A wooden automaton needs 3,000 left end walls a year, each closing a box 70 mm deep and 108 mm high and carrying one end of an idle shaft, a 4 mm journal at y −8, z 76.7 mm (y back from the box's middle, z up from the table). It meets three 2 mm shelves with tabs 9.1 mm long: undersides at z 7 and z 101 with tabs at y 0 and ±19.5, and at z 13 with tabs at y 0 and −19.5; a 2 mm back wall at y 33 to 35 with fingers 10.1 mm high at z 19 and 93; a front stile whose back is at y −32, with 3 × 8 mm slots at z 23, 58 and 93; and a 2 mm lid from z 106 with 3 mm wide slots, 7, 9 and 7 mm long, at y −25, 0 and 25. The wall stands on the table, bears 10 N from above, and sees damp and dry air; no glue or metal is allowed.

The shelves, back wall, stile and lid all meet this wall through tabs or slots, so one laser-cut sheet of plywood does it all. The stile's and lid's slots are 3 mm wide, and that fixes the sheet.

The lower edge is at z 4, with a foot at the front and another at the back, so the wall stands on two short lengths and not on its whole edge. The middle slot for the lowest shelf is closed and grips it; the two outer ones are open notches.

The lid's lugs are 0.1 mm longer than their slots and stand 3.5 mm above it, with rounded tops that find the slots easily.

The journal runs in a 4.3 mm hole. The shaft does no work, so 0.3 mm of play is harmless and leaves room for damp wood to swell. A round-ended window, 24 × 16 mm, sits below it with about 4 mm of wood between the two.

The part in FreeCAD (millimetres):

```python
"""Left wall, drawn flat: x is the box's y, y is its z, and the upper face is the inner one."""

import math
import FreeCAD as App
import Part
from FreeCAD import Vector

T = 3
THIN = 2
GRIP = 0.1  # a tab is this much longer than its slot
SLIDE = 0.3
FLOAT = 0.4
NARROWEST = 2.15  # slots for the shelves are no narrower
LEAD = 0.4  # lead-in on tabs
DEPTH = 70
HEIGHT = 108
FOOT = 4
FRONT_Y = T - DEPTH / 2
BACK_Y = DEPTH / 2 - THIN
BASE_Z, DECK_Z, CEILING_Z, LID_Z = 7, 13, 101, HEIGHT - THIN
TAB = 8
END_TAB = 9
END_TABS = (-19.5, 0, 19.5)
DECK_END_TABS = END_TABS[:2]
STILE_TABS = (23, 58, 93)
BACK_FINGERS, BACK_FINGER = (19, 93), 10
LUGS, LUG_H = ((-25, 7), (0, 9), (25, 7)), 3.5
FOOT_W = 6
MODULE = 2
TOOTH = (0.9, 1.25)  # addendum and dedendum in modules
PINION_Z, LAY_GEAR_Z, LARGE_Z = 11, 14, 31
PEG_ROOT = MODULE * TOOTH[1]  # from the pitch plane


def centres(*teeth):
    return MODULE * sum(teeth) / 2


def leg(hypotenuse, other):
    return math.sqrt(hypotenuse**2 - other**2)


LAY_HEIGHT = 52
UPPER_Y = -8
TRANSFER_Y = BACK_Y - T - FLOAT
LAY = (TRANSFER_Y - PEG_ROOT - centres(LARGE_Z), LAY_HEIGHT)
UPPER = (UPPER_Y, LAY_HEIGHT + leg(centres(PINION_Z, LAY_GEAR_Z), UPPER_Y - LAY[0]))
STUB_D = 4


def area(x0, x1, y0, y1, radius=0):
    box = Part.makeBox(x1 - x0, y1 - y0, T, Vector(x0, y0, 0))
    if radius:
        box = box.makeFillet(radius, [e for e in box.Edges if e.BoundBox.ZLength > T / 2])
    return box


LEFT = 90


def tabs(places, length, way, height=T):
    """Tabs with a lead-in, standing out from those points of an edge."""
    half = (length + GRIP) / 2
    points = [(-half, 0), (half, 0), (half, height - LEAD), (half - LEAD, height), (LEAD - half, height), (-half, height - LEAD)]
    outline = Part.makePolygon([Vector(x, y, 0) for x, y in points + points[:1]])
    tab = Part.Face(outline).extrude(Vector(0, 0, T))
    tab.rotate(Vector(0, 0, 0), Vector(0, 0, 1), way)
    return [tab.translated(Vector(x, y, 0)) for x, y in places]


def slots(places, width, height):
    return [area(x - width / 2, x + width / 2, y - height / 2, y + height / 2) for x, y in places]


def holes(places, d):
    return [Part.makeCylinder(d / 2, T, Vector(x, y, 0)) for x, y in places]


def shelf_slots(places, length, z):
    return slots([(at, z + THIN / 2) for at in places], length, NARROWEST)


def round_slot(x, y, length, width):
    r = width / 2
    a = length / 2 - r
    outline = Part.Wire([
        Part.LineSegment(Vector(x - a, y - r, 0), Vector(x + a, y - r, 0)).toShape(),
        Part.Arc(Vector(x + a, y - r, 0), Vector(x + a + r, y, 0), Vector(x + a, y + r, 0)).toShape(),
        Part.LineSegment(Vector(x + a, y + r, 0), Vector(x - a, y + r, 0)).toShape(),
        Part.Arc(Vector(x - a, y + r, 0), Vector(x - a - r, y, 0), Vector(x - a, y - r, 0)).toShape(),
    ])
    return Part.Face(outline).extrude(Vector(0, 0, T))


def end_wall():
    plate = area(FRONT_Y, DEPTH / 2, FOOT, LID_Z)
    added = [
        area(FRONT_Y, FRONT_Y + FOOT_W, 0, FOOT),
        area(BACK_Y - FOOT_W, DEPTH / 2, 0, FOOT),
    ]
    added += tabs([(FRONT_Y, z) for z in STILE_TABS], TAB, LEFT)
    for y, length in LUGS:
        added.append(area(y - (length + GRIP) / 2, y + (length + GRIP) / 2, LID_Z - T, HEIGHT + LUG_H, 2.2))
    openings = shelf_slots(END_TABS[1:2], END_TAB, BASE_Z)  # closed, so that it grips the base
    for y in END_TABS[::2]:
        openings.append(area(y - END_TAB / 2, y + END_TAB / 2, FOOT, BASE_Z + THIN))
    openings += shelf_slots(DECK_END_TABS, END_TAB, DECK_Z)
    openings += shelf_slots(END_TABS, END_TAB, CEILING_Z)
    openings += slots([(BACK_Y + THIN / 2, z) for z in BACK_FINGERS], THIN, BACK_FINGER)
    return plate.multiFuse(added).removeSplitter().cut(openings)


wall = end_wall()
wall = wall.cut(holes([UPPER], STUB_D + SLIDE) + [round_slot(0, 63, 24, 16)])

result = wall.removeSplitter()
Part.show(result)
```
